A carriage with antennas is wound up and down a square mast of glass-filled polyester, 100 mm wide with 6 mm corner radii. Pads in its sleeve do the sliding; this is one of them.

- Seat: 80.2 × 24.2 mm, corners R6, 3 mm deep, in a face that lies 15 mm from the mast.
- A 0.5 mm shim lies under the pad; it is changed to suit the mast in hand.
- Running gap to the mast: 0.2 mm.
- An M5 thread lies in the middle of the seat.
- Up to 620 N while sliding, and 2.3 kN at rest with the height lock tight.
- Runs dry, with low friction.
- The same pad on all four sides: 160 a year.

Running dry on glass-filled polyester with little friction calls for polyethylene, so the pad is HDPE, milled in a vise, then turned over and faced to thickness. The thickness follows from the stack: 15 + 3 - 0.5 - 0.2 = 17.3 mm.

At 80 × 24 mm with R6 corners the pad fills its seat, whose walls take the sliding force instead of the screw. It also stays on the flat of the mast, which is 88 mm wide between the corner radii. With the lock tight, the face bears about 2,300 N / 1,620 mm² = 1.4 MPa.

The screw's head sits in an 8 mm deep counterbore. An M5 head is 5 mm high, so 3 mm can wear away before it touches the mast. A 1 mm chamfer round the running face leads the pad over the mast's end and over small steps.

CAD program (CadQuery, mm):

```python
"""Slide pad."""

import cadquery as cq

FIT = 0.2  # play of routed joints
LEAD = 0.5  # lead-in chamfer
CLEAR = {4: 4.5, 5: 5.5, 6: 6.6, 8: 9, 14: 14.5}
COUNTERBORE = {5: 9.5, 6: 11}
MAST = 100
SLEEVE = 65
PAD_W = 80
PAD_H = 24
PAD_R = 6
PAD_SEAT = 3
PAD_BORE = 8
SHIM = 0.5  # changed for a thicker or thinner one to suit the mast in hand
PAD_T = SLEEVE - MAST / 2 - FIT + PAD_SEAT - SHIM

pad = (
    cq.Workplane("XY")
    .rect(PAD_W, PAD_H)
    .extrude(PAD_T)
    .edges("|Z")
    .fillet(PAD_R)
    .faces(">Z")
    .edges()
    .chamfer(2 * LEAD)
    .faces(">Z")
    .workplane(origin=(0, 0, PAD_T))
    .cboreHole(CLEAR[5], COUNTERBORE[5], PAD_BORE)
)

result = pad
```
